Keep a packed 150 g parachute apart from the electronics below it, keep rain off them, and let the pack slide out upward and to the rear without catching. 120 a year.

x is from the middle, y forward, z up. The part drops in through an opening with corners (±48, 150), (±66, 230), (±66, 322), radius 12, narrowed by a 3 mm ledge. The outer dome is at z 52.5 in the middle at y 150 and 62.5 at y 322; a hatch takes the top 1.1 mm.

Below, an 18 mm tube crosses at y 245, z 4. Pillars with M3 threads end at z 11, at (0, 196) and (0, 231). Two parachute lines come up at (±43, 180), from round a 10 mm tube at z 2. Two more leave forward at x ±40, z 48. At launch the pack pushes back with 8 N.

The load is small, so shape rules: a thin tray with a ramp, curved rim and line passages. PA12 powder printing makes that in one piece with 0.9 mm walls.

The underside is at z 13.2, just 0.2 mm over the crossing tube's top, which gives the pack all the depth there is. The outline stays 0.5 mm inside the ledge so that the tub drops in. Left open, this gap would let rain that seeps under the hatch run off the ledge, past the tub and onto the electronics. So once the tub is screwed down, a bead of neutral-cure silicone closes the gap all round, no higher than the ledge and cured before the hatch shuts. To lift the tub out, the bead is cut, and afterwards laid afresh. Across the notches it is a thin film, which the lines tear whenever the parachute opens, so it must be renewed, and cured again, each time the parachute is packed. The rim ends 2 mm under the dome, clear of the hatch.

From y 189 rearward the floor rises at 35°, so the pack slides out, with at most about 12 mm of rear wall left above the ramp. The rear lines pass 9 × 5 mm slots with collars up to z 28, which keep water on the floor from running down onto the electronics. Alone, their front faces would stand 11 mm over the ramp with square rims, where the pack can catch on its way to the rear. So each collar has a wedge in front, 7 mm wide, that rises at 35° from the floor at y 206 to the collar's top, and the rims of collars and notches have 0.4 mm radii. The rear wall's rim follows the dome; it is rounded to the same radius with abrasive cloth after printing. Two notches in the front wall free the forward lines. Bosses reach down to the pillars, with the screw heads sunk in 7.2 mm pockets, out of the cloth's way. Water gathers in these pockets, and a dry head does not seal its 3.4 mm hole, so each screw is set with silicone under its head.

The part in build123d (millimetres):

```python
"""Chute tub."""

from functools import cache
from math import exp, hypot, radians, sqrt, tan
from build123d import *

ROOT_X = 125
ROOT_LE, LE_SWEEP = 445, 30
HINGE_HALF = 5.5  # half the wing's depth along the hinge line
ROOT_CROWN = 82
INCIDENCE, FLAT_FROM = 2, 0.3  # behind 30% of the chord the wing's underside is one plane
SEAM = 0.15
NOSE_Y, TAIL_Y, TAIL_ROUND = 565, 5, 36
POD_CROWN = {1: (118, 14), -1: (152, 12)}  # top and belly: amplitude, and slope at the tail
TAIL_HALF, CORNER_HALF, TAIL_SWELL = 25, 9, 33  # half depth of the blunt tail, middle and corners; width of the swell over the motor
ELEVON_CHORD = 55
EDGE_TOP = 2.0
REAR_AT = (180, 2)
TRAY_Z = -31
TRAY_THICK = 2
TUB_POSTS, TUB_Z, TUB_WALL, TUB_RAMP = ((0, 196), (0, 231)), 13.2, 0.9, (189, 35)  # the pack slides out up a ramp: its foot and its angle
BRIDLE_X, BRIDLE_SLOT, BRIDLE_COLLAR, BRIDLE_EYE = 43, (9, 5), 15, (40, 48)  # the parachute's lines: two go round the 10 mm tube, and two leave forward
COLLAR_FRONT, COLLAR_SLOPE, RIM_R = 30, 10.5, 0.4  # a collar runs on so far in front, cut to a slope so high over the ramp's underside; radius of the rims
CHUTE_PLAN = [(48, 150), (66, 230), (66, 322)]
HATCH_CORNER = 12
LIP_IN = 3
UP_FROM = (Align.CENTER, Align.CENTER, Align.MIN)
HANDS = (1, -1)  # right, left


def tand(angle):
    return tan(radians(angle))


def both_sides(half):
    """An outline from its right half."""
    return [*half, *[(-x, y) for x, y in reversed(half)]]


def rounded(points, radius, grow=0):
    with BuildSketch() as outline:
        Polygon(*points, align=None)
        fillet(outline.vertices(), radius)
        if grow:
            offset(amount=grow)
    return outline.sketch


REFLEX = (HINGE_HALF - EDGE_TOP) / ELEVON_CHORD  # slope of the elevon's top


def tail_y(x):
    return TAIL_Y + hypot(x, TAIL_ROUND) - TAIL_ROUND


def tail_half(x):
    return CORNER_HALF + (TAIL_HALF - CORNER_HALF) * exp(-((x / TAIL_SWELL) ** 2))


def crown(s, chord, amplitude, end, slope):
    """Height of a round-nosed section at the share s of its chord; it ends at that height and slope."""
    return sqrt(s) * (1 - s) * (amplitude * (1 - s) + (slope * chord + end) * s) + end * s


def sole(s, chord):
    """Depth of the wing's underside: a round nose, then a plane."""
    return (HINGE_HALF + (1 - s) * chord * tand(INCIDENCE)) * sqrt(1 - max(1 - s / FLAT_FROM, 0) ** 3)


def pod(x, t, side):
    """A point on the top (side 1) or belly (-1) of the pod, the aircraft's body; t runs from the nose, 0, to the blunt tail, 1. It is a dome that blends into the wing's root section."""
    s, q = t * t, (x / ROOT_X) ** 2
    dome = (1 - q) ** 2 * (1 + 1.5 * q + 1.5 * q * q)
    sweep = ROOT_X * tand(LE_SWEEP) / 2
    nose = ROOT_LE + sweep * (1 - q) + (NOSE_Y - ROOT_LE - sweep) * dome
    chord, root_chord = nose - tail_y(x), ROOT_LE - tail_y(ROOT_X)
    amplitude, slope = POD_CROWN[side]
    root = crown(s, root_chord, ROOT_CROWN, HINGE_HALF, REFLEX) if side > 0 else sole(s, root_chord)
    middle = crown(s, chord, amplitude, TAIL_HALF, tand(slope))
    blunt = (tail_half(x) - HINGE_HALF - (TAIL_HALF - HINGE_HALF) * dome) * s**4
    return Vector(x, nose - s * chord, side * (root + (middle - root) * dome + blunt))


def inside(surface, x, t, side, depth):
    """The point of the section at x that lies depth under the surface."""
    point = surface(x, t, side)
    along = (surface(x, t + 1e-5, side) - point).normalized()
    normal = along.cross(surface(x + 0.01, t, side) - point).normalized() * side
    flat = Vector(0, normal.Y, normal.Z if t else 0)
    return point - flat * (depth / flat.length**2)


def spline(points):
    return Edge.make_spline([Vector(p) for p in points], parameters=list(range(len(points))))


def section_curve(surface, x, side, depth=0):
    """From the seam along the leading edge to the rear."""
    nose, *rest, rear = [inside(surface, x, k / 20, side, depth) for k in range(21)]
    return spline([nose + Vector(0, 0, side * SEAM / 2), *rest, (x, surface(x, 1, side).Y, rear.Z) if surface is pod else rear])


def room_section(x, depth):
    curve = section_curve(pod, x, 1, depth)
    corner = Vector(x, (curve @ 1).Y, SEAM / 2)
    return Wire([curve, Edge.make_line(curve @ 1, corner), Edge.make_line(corner, curve @ 0)])


POD_STATIONS = [(ROOT_X - SEAM) * k / 10 for k in (-10, -9.8, -9.5, *range(-9, 10), 9.5, 9.8, 10)]


@cache
def pod_room(depth):
    """All of the pod's upper half that lies deeper than this."""
    return Solid.make_loft([room_section(x, depth) for x in POD_STATIONS])


def hatch_plan(half, grow=0):
    return rounded(both_sides(half), HATCH_CORNER, grow)


TUB_POST = 40
TUB_SEAT, TUB_FLOOR = TRAY_Z + TRAY_THICK + TUB_POST, TUB_Z + TUB_WALL
BRIDLE_WAYS = [(hand * BRIDLE_X, REAR_AT[0]) for hand in HANDS]


def tub_ramp(rise):
    return Plane(Pos(0, TUB_RAMP[0], TUB_Z) * Rot(-TUB_RAMP[1], 0, 0)).offset(rise)


with BuildPart() as room:
    extrude(hatch_plan(CHUTE_PLAN, -LIP_IN - 0.5 - TUB_WALL).translate((0, 0, TUB_FLOOR)), 60)
    split(bisect_by=tub_ramp(TUB_WALL))
with BuildPart() as collars:  # the bridle goes down through collars, which keep rain in the tub; the pack slides over their sloping fronts
    x, y = BRIDLE_WAYS[0]
    with BuildSketch(Plane.XY.offset(TUB_Z)):
        with Locations((x, y + COLLAR_FRONT / 2)):
            SlotOverall(BRIDLE_SLOT[0] + 2 + COLLAR_FRONT, BRIDLE_SLOT[1] + 2, rotation=90)
        with Locations((x, y)):
            SlotOverall(*BRIDLE_SLOT, rotation=90, mode=Mode.SUBTRACT)
    extrude(amount=BRIDLE_COLLAR)
    fillet(collars.edges().group_by(Axis.Z)[-1], RIM_R)
    split(bisect_by=tub_ramp(COLLAR_SLOPE), keep=Keep.BOTTOM)
    mirror(about=Plane.YZ)
with BuildPart() as tub:
    extrude(hatch_plan(CHUTE_PLAN, -LIP_IN - 0.5).translate((0, 0, TUB_Z)), 60)
    add(room.part, mode=Mode.SUBTRACT)
    with BuildSketch(Plane.XZ.offset(-CHUTE_PLAN[-1][1])):  # notches for the bridle's front legs, rounded while the wall still closes them above
        with Locations(*[(hand * BRIDLE_EYE[0], BRIDLE_EYE[1] + 8) for hand in HANDS]):
            SlotOverall(20, 4, rotation=90)
    extrude(amount=LIP_IN + 3, mode=Mode.SUBTRACT)
    fillet([edge for face in tub.faces().filter_by(Axis.Y) for wire in face.inner_wires() for edge in wire.edges()], RIM_R)
    with BuildSketch(Plane.XY.offset(TUB_Z)):  # openings that end inside the collars' walls
        with Locations(*BRIDLE_WAYS):
            SlotOverall(BRIDLE_SLOT[0] + 1, BRIDLE_SLOT[1] + 1, rotation=90)
    extrude(amount=BRIDLE_COLLAR, mode=Mode.SUBTRACT)
    add(collars.part)
    split(bisect_by=tub_ramp(0))
    add(pod_room(2), mode=Mode.INTERSECT)  # the rear wall's rim is rounded by hand after printing
    with Locations(*[(x, y, TUB_SEAT) for x, y in TUB_POSTS]):
        Cylinder(5, TUB_FLOOR - TUB_SEAT, align=UP_FROM)
    with Locations(*[(x, y, TUB_SEAT + 1.2) for x, y in TUB_POSTS]):
        Cylinder(3.6, 5, align=UP_FROM, mode=Mode.SUBTRACT)
        Hole(1.7, depth=3)  # sealed by silicone under the screw's head

result = tub.part
```
